- Visible outer cap of a robot wheel. It holds the tyre on, and comes off with a screwdriver so that the tyre can be changed.
- Zero is the outer face of the steel cup's floor, outward positive.
- Tyre: a plain rubber bead from radius 29.8 mm, standing 0.25 mm proud of the floor, inside a 65.4 mm opening. It may sit at any angle and must not slip at 0.85 N·m. Under the bead the 64 mm cup has a rounded corner of 3.6 mm radius, so the rubber is 1.7 mm thick at radius 31.3 mm.
- Three steel stand-offs, 4.2 mm in diameter, at radius 20 mm, end at +1.8. They take M2.5 screws with heads 7 mm wide and 0.8 mm high.
- A 12 mm hub in the middle ends at +5.2, with a 21.6 mm flange up to +2.6, which is 1.0 beyond the dished floor's crown at +1.6. The floor is flat from radius 15.2 mm outward.
- Nothing may stand beyond +6.
- Wet floors and knocks; 200,000 a year.

The cap has to clamp rubber, take knocks and look clean, so it is moulded in glass-filled nylon with a 1.4 mm wall.

- Its rim squeezes the bead by 0.25 mm. Thirty-six pointed teeth, 0.5 mm high, bite into the plain rubber at any angle. At a radius of about 32 mm, 0.85 N·m is 27 N, under 1 N a tooth.
- A 12.3 mm bore centres the cap on the hub.
- Bosses surround the stand-offs and rest on the cup's floor. Their screw seats lie level with the stand-offs' ends, so the screws tighten on steel and don't crush the plastic.
- The screw heads sink into 7.5 mm wells, out of the way of knocks.
- Six ribs, 0.9 mm thick, stiffen the face out toward the rim. They start outside the hub's flange and stay clear of the dished floor. Parallel sides, 2.4 mm deep, would drag in the mould, so the ribs have 1° of draft a side, from 0.9 mm at the root to 0.82 mm at the top.
- The gate is on a small flat of the rim, so its stub can't reach the tyre.

The part in build123d (millimetres):

```python
"""Hub cap. The clamp plate that holds the tyre's bead against the cup, and drives it.

Z = 0 is the tyre's outer face and Z points inward, toward the cup: the brief's zero lies at Z = 1.2, and its +6 at Z = -4.8.
"""

import math
from build123d import *

DOGS = 36  # pointed teeth of the hub cap, which bite into the plain bead at any angle
DOG_R = (31.3, 32.5)
DOG_W, DOG_TIP, DOG_H = 1.1, 0.25, 0.5
CUP_T = 1.2
CUP_Z0 = 1.2
CUP_FLOOR_Z = CUP_Z0 + CUP_T
CAP_SCREW_R = 20
CAP_SCREWS = 3
STANDOFF_D, STANDOFF_L = 4.2, 3  # self-clinching, M2.5
RIM_D = 65.4
LEAD_IN = 0.3
BUSH_Z0 = -4
BUSH_HUB_D = 12
CAP_FACE_Z = -3
CAP_WALL = 1.4
CAP_FACE_R = 26.5
CAP_FOOT_R = 29.5
CAP_SEAT_Z = CUP_FLOOR_Z - STANDOFF_L
CAP_WELL_D = 7.5
CAP_BOSS_D = 9.6
CAP_HOLE_D = STANDOFF_D + 0.4
CAP_PILOT_D = BUSH_HUB_D + 0.3
CAP_RIB_R = (11.5, 16)  # the ribs rise between these, clear of the cup's dish
CAP_RIB_Z = 0.8
CAP_RIB_T = 0.9  # at the root
CAP_RIBS = 6
CAP_DRAFT = 1
CAP_PARTING_Z = 0.7  # 0.5 outward of the rim's clamping face, so that the gate lies clear of the tyre's bead
CAP_GATE_FLAT = 0.6  # the gate's stub, up to 0.5 high, stays inside the rim's circle


def polar(r, angle):
    return r * math.cos(math.radians(angle)), r * math.sin(math.radians(angle))


def half_section(points):
    """A section to revolve about Z, through (r, z) points; a third number rounds that corner."""
    with BuildSketch(Plane.XZ) as section:
        with BuildLine():
            Polyline(*[p[:2] for p in points], close=True)
        make_face()
        for r, z, radius in (p for p in points if len(p) == 3):
            fillet(section.vertices().sort_by_distance((r, z, 0))[0], radius)
    return section.sketch


CAP_HOLES = [polar(CAP_SCREW_R, (k + 0.5) * 360 / CAP_SCREWS) for k in range(CAP_SCREWS)]

inner, rim, pilot = CAP_FACE_Z + CAP_WALL, RIM_D / 2 - 0.05, CAP_PILOT_D / 2
# a rib on +X: its outline, cut to drafted sides
with BuildPart() as rib:
    with BuildSketch(Plane.XZ):
        Polygon((CAP_RIB_R[0], inner), (CAP_FACE_R, inner), (CAP_FOOT_R - 0.6, CAP_RIB_Z), (CAP_RIB_R[1], CAP_RIB_Z), align=None)
    extrude(amount=CAP_RIB_T, both=True)
    with BuildSketch(Plane.XY.offset(inner)):
        Rectangle(2 * CAP_FOOT_R, CAP_RIB_T)
    extrude(amount=CUP_Z0 - inner, taper=CAP_DRAFT, mode=Mode.INTERSECT)

with BuildPart() as cap:
    revolve(half_section([(pilot + 0.05, BUSH_Z0), (pilot + CAP_WALL, BUSH_Z0, 0.4), (pilot + CAP_WALL + 0.6, CAP_FACE_Z, 1), (CAP_FACE_R, CAP_FACE_Z, 3), (CAP_FOOT_R, 0, 1.5),
                          (rim - 0.05, 0, 0.3), (rim, CAP_PARTING_Z), (rim - 0.02, CUP_Z0), (CAP_FOOT_R - 0.5, CUP_Z0, 2), (CAP_FACE_R - 0.4, inner, 1.6), (pilot, inner)]), Axis.Z)
    # ribs out to the rim
    with PolarLocations(0, CAP_RIBS, 180 / CAP_RIBS):
        add(rib.part)
    # bosses round the stand-offs, which seat on the cup's floor
    with BuildSketch(Plane.XY.offset(inner)):
        with Locations(*CAP_HOLES):
            Circle(CAP_BOSS_D / 2)
    extrude(amount=CUP_Z0 - inner, taper=CAP_DRAFT)
    floors = cap.faces().filter_by(Plane.XY).filter_by_position(Axis.Z, inner - 0.01, inner + 0.01)
    fillet([edge for face in floors for wire in face.inner_wires() for edge in wire.edges()], CAP_WALL / 3)
    with BuildSketch(Plane.XY.offset(CAP_FACE_Z)):
        with Locations(*CAP_HOLES):
            Circle(CAP_WELL_D / 2)
    extrude(amount=CAP_SEAT_Z - CAP_FACE_Z, taper=CAP_DRAFT, mode=Mode.SUBTRACT)
    with Locations(*[(x, y, CUP_Z0) for x, y in CAP_HOLES]):
        CounterSinkHole(CAP_HOLE_D / 2, CAP_HOLE_D / 2 + LEAD_IN, CUP_Z0 - CAP_SEAT_Z, 90)
    # teeth on the rim
    for k in range(DOGS):
        with BuildSketch(Plane.YZ.rotated((0, 0, k * 360 / DOGS)).offset(DOG_R[0])):
            Polygon((-DOG_W / 2, CUP_Z0), (DOG_W / 2, CUP_Z0), (DOG_TIP / 2, CUP_Z0 + DOG_H), (-DOG_TIP / 2, CUP_Z0 + DOG_H), align=None)
    extrude(amount=DOG_R[1] - DOG_R[0])
    # flat for the gate
    split(bisect_by=Plane.YZ.offset(rim - CAP_GATE_FLAT), keep=Keep.BOTTOM)

result = cap.part
```
